Backbone of the left spring box. Datum: shoulder axis; x to the elbow, y rearward, z outward, in mm.

- Hub bearing 24 × 5 at (0, 0), z 0.5 to 5.5.
- Crank bearing 30 × 7 at (35.6, −5.6), z 1.2 to 8.2. A bridge over it sits at z = 14.5: M3 screws at ±32° and 3 mm dowels at ±11° to the dial's direction, on radius 27.
- Dial bush 12 × 15 at (175, 9), from z = −2. The dial's 3 mm pin, out to radius 12.5, stops after 280°.
- A 4 mm guide pin slides 11.3 to 22.9 beyond the dial, 10 forward of the crank–dial line.
- Springs draw crank and dial together with 620 N at z = −11.7.
- The hub's stop finger, radius 17.9 to 24.6, lands at 37°, and on a 10 mm buffer at −123°.
- Pawl screw (M3, 4 mm shoulder) at (8.5, −20.5); M5 plunger at (19, −28).
- Shell screws M3, clamping from z = 1.2 to 4.2, at (−8, 28), (172, 36.5), (−22, −19), (188, −14), (108, −27); 6.5 mm spigots at the first two.
- The hub's stop arm turns at z = 6.5 to 14, and the gears at z = 9 to 14, with tip radius 17.5 at the hub and 20.5 at the crank. The crank disc, out to radius 22, turns at z = −2.3 to 0.7.
- The shell's inner wall follows arcs of radius 34.7 about (2, 0), 33.2 about (175, 9), 248.2 about (105, 213.5) and, bulging inward, 101.8 about (122, 136.5), joined by tangents.
- 300 a year.

The springs' 620 N run beside the chassis, not through it, so the part between crank and dial is squeezed and bent. It is a T: a flange of 14 × 3.2 mm on the springs' side and a rib of 4.5 × 11.8 mm. The pull lies 15.4 mm from the T's centroid, which gives 9.5 N m and about 38 MPa at the rib's edge. 6061-T6 bears that with ample margin and mills quickly.

Both bearing seats open towards the springs and are cut in one set-up, so the axes stay parallel. Lips of 1.2 mm stop the outer rings. The seats are 0.02 mm oversize for retaining compound.

Round the crank the plate rises in steps to a curved post for the bridge. Next to the hub a wall backs the buffer and also holds pawl screw and plunger. A rest on the other side takes the stop arm, and a lug at the dial takes its pin. Lugs 3 mm thick reach out to the shell screws. Most inside corners have a 2.5 mm radius for the cutter.

CAD program (build123d, mm):

```python
"""Chassis left. All places are written for the right chassis, with y forward; the last step mirrors it, so that y points rearward as in the brief."""

import math
from build123d import *

BOX_WALL = 1.8
DIAL_AT = (175, -9)
BOX = [(2, 0, 36.5), (122, -136.5, -100), (*DIAL_AT, 35), (105, -213.5, 250)]
FLEXION_RANGE = (-20, 180)
BOX_SCREWS = [(-8, -28), (172, -36.5), (-22, 19), (188, 14), (108, 27)]
PILOTS = BOX_SCREWS[:2]
PILOT_D = 6.5
PILOT_SINK = 1.3
LUG_R = 4.5
LUG_T = 3
MODULE = 1
GEAR_ANGLE = 9
SHOULDER_GEAR, SPRING_GEAR = dict(teeth=33, kept=25, hub=14), dict(teeth=39, kept=24, hub=11)  # sectors
CENTRES = MODULE * (SHOULDER_GEAR["teeth"] + SPRING_GEAR["teeth"]) / 2
FLANGE_Z, CHASSIS_Z, HUB_DECK, GEAR_DECK, RIB_Z, POST_Z, LUG_Z, CHASSIS_BLEND = -2, 1.2, 6.2, 8.8, 13, 14.5, 16, 2.5
HUB_RING_R, GEAR_RING_R, STRUT_W, STRUT_RIB, DIAL_BOSS_R = 15.5, 18, 14, 4.5, 8  # the strut is a T: 40 MPa at the top level
BEARINGS = {"688": (8, 16, 5), "6802": (15, 24, 5), "6903": (17, 30, 7)}  # ISO 15; the 6903 bears 1.45 kN at most, of 2.55 static
LIP = 1.2
MAIN_BEARING_Z = 0.5
POST_R = 27
POST_W = 7
POST_SCREWS = (-32, 32)
POST_DOWELS = (-11, 11)
POST_TAP = 6
STOP_RING_R = 14
FINGER_ANGLE = 213
FINGER_R = (17.9, 24.6)
FINGER_T = 7
FINGER_ROUND = 1
REST_SPAN = (11, 19)
BUFFER_R = (18.6, 28)
BUFFER_BACK = 81
DOWEL_D = 3
POST_REAM = 4.1
PAWL_AT = (8.5, 20.5)
PLUNGER_D = 5
DETENT_AT = (10.5, 7.5)
DETENT_BOSS_R = 4
PAWL_PIVOT_D = 4
PAWL_SINK = 4
PAWL_BOSS_R = 3.6
LEVELS, LEVEL_ANGLE, LEVEL_LOW, LEVEL_STEP = 8, 40, 11.3, 1.6
CAM_BUSH_D = 12
SLIDER_OVER = 0.4
GUIDE_PIN_D, GUIDE_SLOT_W, GUIDE_Y, GUIDE_WALL = 4, 4.1, 10, 2.2
DIAL_PIN_D = 3
DIAL_STOP_R = (10.2, 12.5)
CLEAR = {3: 3.4, 4: 4.5, 5: 5.5}
CORE = {3: 2.5, 4: 3.3, 5: 4.2}
BOND_GAP, REAM_STOCK = 0.02, 0.2  # an outer ring slips into its seat, with retaining compound
FAR = 400


def sin(angle):
    return math.sin(math.radians(angle))


def cos(angle):
    return math.cos(math.radians(angle))


def tan(angle):
    return math.tan(math.radians(angle))


def polar(radius, angle, centre=(0, 0)):
    return (centre[0] + radius * cos(angle), centre[1] + radius * sin(angle))


def bearing_of(start, end):
    return math.degrees(math.atan2(end[1] - start[1], end[0] - start[0]))


GEAR_AT = polar(CENTRES, GEAR_ANGLE)
PULL_ANGLE = bearing_of(GEAR_AT, DIAL_AT)  # the springs' line at dead centre
LEVEL_RADII = [LEVEL_LOW + LEVEL_STEP * k for k in range(LEVELS)]


def belt(circles, inset=0.0):
    """The face inside a belt that runs anticlockwise round circles (x, y, r); r < 0 is a hollow, r = 0 a corner."""
    circles = [(x, y, r - inset if r else 0) for x, y, r in circles]
    pairs = list(zip(circles, circles[1:] + circles[:1]))
    ways = [bearing_of(a, b) - math.degrees(math.asin((b[2] - a[2]) / math.dist(a[:2], b[:2]))) for a, b in pairs]
    edges = []
    for k, (a, b) in enumerate(pairs):
        way, onward = ways[k], ways[(k + 1) % len(ways)]
        edges.append(Edge.make_line(polar(a[2], way - 90, a), polar(b[2], way - 90, b)))
        if b[2]:
            sweep = (onward - way) % 360 - (360 if b[2] < 0 else 0)
            edges.append(Edge.make_three_point_arc(*(polar(b[2], way - 90 + sweep * t, b) for t in (0, 0.5, 1))))
    return Face(Wire(edges))


def contour(corners):
    """The face inside a polygon whose corners (x, y) may carry a radius (x, y, r)."""
    circles = []
    for before, here, after in zip(corners[-1:] + corners[:-1], corners, corners[1:] + corners[:1]):
        way = bearing_of(before, here)
        turn = (bearing_of(here, after) - way + 180) % 360 - 180
        radius = math.copysign(here[2], turn) if len(here) > 2 else 0
        circles.append((*polar(radius / cos(turn / 2), way + turn / 2 + 90, here), radius))
    return belt(circles)


def prism(face, low, high, taper=0, mode=Mode.ADD, plane=Plane.XY):
    """Extrudes a face from one height to another; it narrows on its way by taper."""
    solid = extrude(face, amount=abs(high - low), dir=(0, 0, 1), taper=taper, mode=Mode.PRIVATE)
    add((solid if high > low else solid.mirror(Plane.XY)).moved(plane.offset(low).location), mode=mode)


def rounds(diameter, low, high, places=((0, 0),), mode=Mode.ADD, draft=0):
    """Cylinders along Z; with draft they widen from low to high."""
    wide = diameter / 2 + tan(draft) * abs(high - low)
    with Locations(*[(x, y, (low + high) / 2) for x, y in places]):
        if draft:
            Cone(*((diameter / 2, wide) if high > low else (wide, diameter / 2)), abs(high - low), mode=mode)
        else:
            Cylinder(diameter / 2, abs(high - low), mode=mode)


def holes(diameter, low, high, places=((0, 0),), draft=0):
    rounds(diameter, low, high, places, Mode.SUBTRACT, draft)


def tapped(size, face, floor, places=((0, 0),)):
    """Blind threads from a face down to floor, and their core holes three pitches further."""
    holes(size, face, floor, places)
    holes(CORE[size], face, floor + math.copysign(3 * (size - CORE[size]), floor - face), places)


def dowel_holes(face, floor, end, places):
    """Reamed from a face down to floor; the pilot holes go on to end."""
    holes(DOWEL_D, face, floor, places)
    holes(DOWEL_D - REAM_STOCK, face, end, places)


def blended(faces, radius):
    """Faces joined into one, with its inside corners rounded."""
    face = faces[0].fuse(*faces[1:]).faces()[0]
    round_about = lambda corner: sum(face.is_inside(polar(0.1, 10 * k + 1, tuple(corner))) for k in range(36))
    return face.fillet_2d(radius, [corner for corner in face.vertices() if round_about(corner) > 19])


def arc_slot(centre, radius, start, end, width):
    """A slot with round ends along an arc."""
    mid = (start + end) / 2
    rim = lambda r, angles: Edge.make_three_point_arc(*(polar(r, a, centre) for a in angles))
    tip = lambda a, turn: Edge.make_three_point_arc(*(polar(width / 2, a + turn + t, polar(radius, a, centre)) for t in (0, 90, 180)))
    return Face(Wire([rim(radius + width / 2, (start, mid, end)), tip(end, 0), rim(radius - width / 2, (end, mid, start)), tip(start, 180)]))


BOSS_Z = CHASSIS_Z + LUG_T


def from_gear(radius, angle=0):
    return polar(radius, PULL_ANGLE + angle, GEAR_AT)


def from_dial(radius, angle=0):
    return polar(radius, PULL_ANGLE + angle, DIAL_AT)


def beside_pull(radius, aside=GUIDE_Y):
    return polar(aside, PULL_ANGLE + 90, from_dial(radius))


DETENT = (PAWL_AT[0] + DETENT_AT[0], PAWL_AT[1] + DETENT_AT[1])
MAIN_BEARING_TOP = MAIN_BEARING_Z + BEARINGS["6802"][2]
GEAR_BEARING_TOP = CHASSIS_Z + BEARINGS["6903"][2]
CAM_SWING, SLIDER_TRAVEL = LEVEL_ANGLE * (LEVELS - 1), (LEVEL_RADII[0], LEVEL_RADII[-1] + SLIDER_OVER)
FINGER_CORNERS = [(FINGER_R[1] - FINGER_ROUND, way * (FINGER_T / 2 - FINGER_ROUND), FINGER_ROUND) for way in (-1, 1)]


def finger_angle(flexion):
    """Where the stop arm's finger points in the box."""
    return 90 - flexion + FINGER_ANGLE


def stop_rest():
    """The corners of the face on which the stop arm's back lands, with the box swung fully back."""
    corner = FINGER_CORNERS[1][:2]
    normal = finger_angle(FLEXION_RANGE[0]) + bearing_of((0, 0), corner) + math.degrees(math.acos((STOP_RING_R - FINGER_ROUND) / math.hypot(*corner)))
    return [(*polar(along, normal - 90, polar(STOP_RING_R + 1.5, normal)), 1.5) for along in REST_SPAN]


def buffer_wall():
    """The block that backs the buffer, and holds the pawl's screw and the plunger."""
    inner, outer = ((*polar(1, BUFFER_BACK - 90, polar(radius, BUFFER_BACK)), 1) for radius in (BUFFER_R[0] + 0.6, BUFFER_R[1] - 0.5))
    return [inner, (*PAWL_AT, PAWL_BOSS_R), (*DETENT, DETENT_BOSS_R), outer]


def dial_stop():
    """The lug that the dial's pin meets at the first and the last level."""
    flank = lambda radius, way: polar(DIAL_PIN_D / 2, PULL_ANGLE + way * (CAM_SWING / 2 + 90), from_dial(radius, way * CAM_SWING / 2))
    inner, outer = DIAL_STOP_R
    return contour([flank(inner, 1), flank(outer, 1), from_dial(outer + 2, 180), flank(outer, -1), flank(inner, -1), (*from_dial(inner / cos(32), 180), inner)])


def make_chassis_right():
    post = arc_slot(GEAR_AT, POST_R, PULL_ANGLE + POST_SCREWS[0], PULL_ANGLE + POST_SCREWS[1], POST_W)
    post_ends = [(*from_gear(POST_R, angle), POST_W / 2) for angle in POST_SCREWS]
    hub, dial, wall, rest = (0, 0, HUB_RING_R), (*DIAL_AT, DIAL_BOSS_R), buffer_wall(), stop_rest()
    under_stop = (*from_dial(DIAL_STOP_R[0], 180), DIAL_BOSS_R - 0.9)
    guide_ends = [(*beside_pull(radius), GUIDE_PIN_D / 2 + GUIDE_WALL) for radius in SLIDER_TRAVEL]
    ribs = [post, belt([(*from_gear(POST_R), STRUT_RIB / 2), (*from_dial(DIAL_STOP_R[1] + 16, 180), STRUT_RIB / 2)]), belt([(*from_dial(DIAL_STOP_R[1] + 20, 180), STRUT_RIB / 2 - 0.5), under_stop, dial, under_stop])]
    gear_deck = [belt([*rest, *post_ends, (*GEAR_AT, GEAR_RING_R)])]
    hub_deck = [belt([hub, (*GEAR_AT, GEAR_RING_R), *wall[2:]])]
    shelf = (*polar(sum(BUFFER_R) / 2, finger_angle(FLEXION_RANGE[1]) - 16), 3)
    buffer_seat = contour([(*polar(HUB_RING_R + 0.5, BUFFER_BACK), CHASSIS_BLEND), polar(FAR, BUFFER_BACK), polar(FAR, 135), polar(HUB_RING_R + 2, 135)])
    *screws, (x, y) = BOX_SCREWS
    lugs = [belt([(*at, LUG_R), (*root, LUG_R)]) for at, root in zip(screws, (polar(10, 235), DIAL_AT, polar(12, 140), beside_pull(SLIDER_TRAVEL[0])))]
    lugs += [belt([(x - LUG_R, -2, 0), (x + LUG_R, -2, 0), (x, y, LUG_R)])]
    lugs += [belt([hub, wall[3], shelf]), belt([dial, *guide_ends[::-1]])]
    flange = [belt([(*from_gear(POST_R + 3), STRUT_W / 2), dial]), belt([dial, *guide_ends[::-1]])]
    with BuildPart() as chassis:
        prism(blended(ribs + gear_deck + hub_deck + lugs, CHASSIS_BLEND), CHASSIS_Z, BOSS_Z)
        prism(belt(BOX, BOX_WALL + 0.4), CHASSIS_Z, BOSS_Z, mode=Mode.INTERSECT)
        prism(blended(flange, CHASSIS_BLEND), FLANGE_Z, CHASSIS_Z)
        prism(blended(ribs + gear_deck + hub_deck, CHASSIS_BLEND), BOSS_Z, HUB_DECK)
        prism(buffer_seat, BOSS_Z, HUB_DECK, mode=Mode.SUBTRACT)
        prism(blended(ribs + gear_deck, CHASSIS_BLEND), HUB_DECK, GEAR_DECK)
        prism(blended(ribs, CHASSIS_BLEND), GEAR_DECK, RIB_Z)
        prism(post, RIB_Z, POST_Z)
        prism(belt(wall), HUB_DECK, POST_Z)
        prism(dial_stop(), RIB_Z, LUG_Z)
        for size, at, top in (("6802", (0, 0), MAIN_BEARING_TOP), ("6903", GEAR_AT, GEAR_BEARING_TOP)):
            holes(BEARINGS[size][1] + BOND_GAP, CHASSIS_Z, top, [at])
            holes(BEARINGS[size][1] + BOND_GAP, CHASSIS_Z + 0.3, CHASSIS_Z, [at], draft=45)
            holes(BEARINGS[size][1] - 2 * LIP, top, GEAR_DECK, [at])
        holes(CAM_BUSH_D, FLANGE_Z, RIB_Z, [DIAL_AT])
        prism(belt([(*beside_pull(radius), GUIDE_SLOT_W / 2) for radius in SLIDER_TRAVEL]), FLANGE_Z, BOSS_Z, mode=Mode.SUBTRACT)
        holes(CLEAR[3], CHASSIS_Z, BOSS_Z, BOX_SCREWS)
        holes(PILOT_D, BOSS_Z - PILOT_SINK, BOSS_Z, PILOTS)
        holes(3, CHASSIS_Z, POST_Z, [PAWL_AT])
        holes(PLUNGER_D, CHASSIS_Z, POST_Z, [DETENT])
        holes(PAWL_PIVOT_D, CHASSIS_Z, CHASSIS_Z + PAWL_SINK, [PAWL_AT])
        dowel_holes(POST_Z, POST_Z - POST_REAM, CHASSIS_Z + LUG_T, [from_gear(POST_R, angle) for angle in POST_DOWELS])
        tapped(3, POST_Z, POST_Z - POST_TAP, [from_gear(POST_R, angle) for angle in POST_SCREWS])
    return chassis.part


piece = make_chassis_right()
about = Plane.XZ

with BuildPart() as part:
    add(piece.mirror(about))

result = part.part
```
